Please design the piston for a double-acting cylinder with a 12 mm bore; 20,000 a year. Positions count rearward from its front face.

The rod is 5.96 mm in diameter. Its shoulder, chamfered 0.1 mm at the edge, seats 1.3 mm deep, and an M4.5 × 0.5 stud with a 3.8 mm relief, rounded to 0.4 mm radius, goes on 6 mm further, clamped with 1.55 kN. The piston carries a slit ring magnet, 11.5 × 8 × 3.9 mm, and a 12 × 8 × 1.3 mm seal. Behind it sits a urethane bumper: its 9 mm pad bears on the rear face, 9 mm back, and its 5.5 mm stem goes 1.5 mm in, ending in a bead 6.3 mm across and 0.7 mm thick.

It moves at up to 500 mm/s under 1.0 MPa. Either face may take 1.1 kN at a stop. The rod's guides carry the side load. Greased bore, −10 to 60 °C.

With no side load there is no need for a wear ring. The piston is plain 6061-T6, turned to 11.9 mm, which keeps it 0.05 mm off the bore all round.

The 9 mm length divides into a 1.5 mm land, 4 mm for the magnet, a 1 mm land, 1.5 mm for the seal and a 1 mm land. Both grooves have an 8 mm root. Outside, grooves, pilot and thread come from one holding, so the seal runs true to the rod. The bumper's recess takes a second.

The 6 mm pilot centres the rod, and a small chamfer below it clears the stud's fillet.

At the rear, the bead's groove undercuts the recess to 6.4 mm and leaves 0.8 mm of wall under the seal. The stop loads that ring at 1,100/18 = 61 MPa. The rod's shoulder is tighter: 9.4 mm² bears 165 MPa from the clamp alone, so I would test that joint first.

The model, in FreeCAD:

```python
"""Piston."""

import FreeCAD as App
import Part
from FreeCAD import Vector

BORE = 12
LEAD_IN = 0.3
ROD_D = 6
STUD = 4.5
RELIEF_D = 3.8
RELIEF_W = 1
RELIEF_R = 0.4
PISTON_L = 9
PISTON_PLAY = 0.1
PISTON_PILOT, PISTON_RECESS, PISTON_ROOT = 1.3, 1.5, 8
MAGNET_AT = 1.5
MAGNET_L = 4
PISTON_SEAL_AT, PISTON_GROOVE_W = 6.5, 1.5
STEM_D = 5.5
BEAD_T = 0.7
BEAD_GROOVE_D = 6.4
BUMPER_PLAY = 0.2
BEAD_GROOVE_W = BEAD_T + BUMPER_PLAY
DOWN = Vector(0, 0, -1)


def hanging_cylinder(d, depth, length):
    return Part.makeCylinder(d / 2, length, Vector(0, 0, -depth), DOWN)


def groove(inner, outer, depth, width):
    return hanging_cylinder(outer, depth, width).cut(hanging_cylinder(inner, depth, width))


def chamfered_hole(d, depth, edge=LEAD_IN):
    mouth = Part.makeCone(d / 2 + edge, d / 2, edge, Vector(0, 0, 0), DOWN)
    return mouth.fuse(hanging_cylinder(d, edge, depth - edge))


rear = App.Placement(Vector(0, 0, -PISTON_L), App.Rotation(Vector(1, 0, 0), 180))
piston = hanging_cylinder(BORE - PISTON_PLAY, 0, PISTON_L)
piston = piston.makeChamfer(LEAD_IN, [e for e in piston.Edges if isinstance(e.Curve, Part.Circle)])
piston = piston.cut(groove(PISTON_ROOT, BORE, MAGNET_AT, MAGNET_L))
piston = piston.cut(groove(PISTON_ROOT, BORE, PISTON_SEAL_AT, PISTON_GROOVE_W))
# Tapped through; the front recess pilots the rod, the rear one holds the bumper
piston = piston.cut(hanging_cylinder(STUD, 0, PISTON_L))
piston = piston.cut(chamfered_hole(ROD_D, PISTON_PILOT))
piston = piston.cut(chamfered_hole(RELIEF_D, RELIEF_W, RELIEF_R).translated(Vector(0, 0, -PISTON_PILOT)))  # clears the stud's fillet
piston = piston.cut(chamfered_hole(STEM_D, PISTON_RECESS).transformed(rear.toMatrix()))
piston = piston.cut(hanging_cylinder(BEAD_GROOVE_D, PISTON_L - PISTON_RECESS, BEAD_GROOVE_W))

result = piston.removeSplitter()
Part.show(result)
```
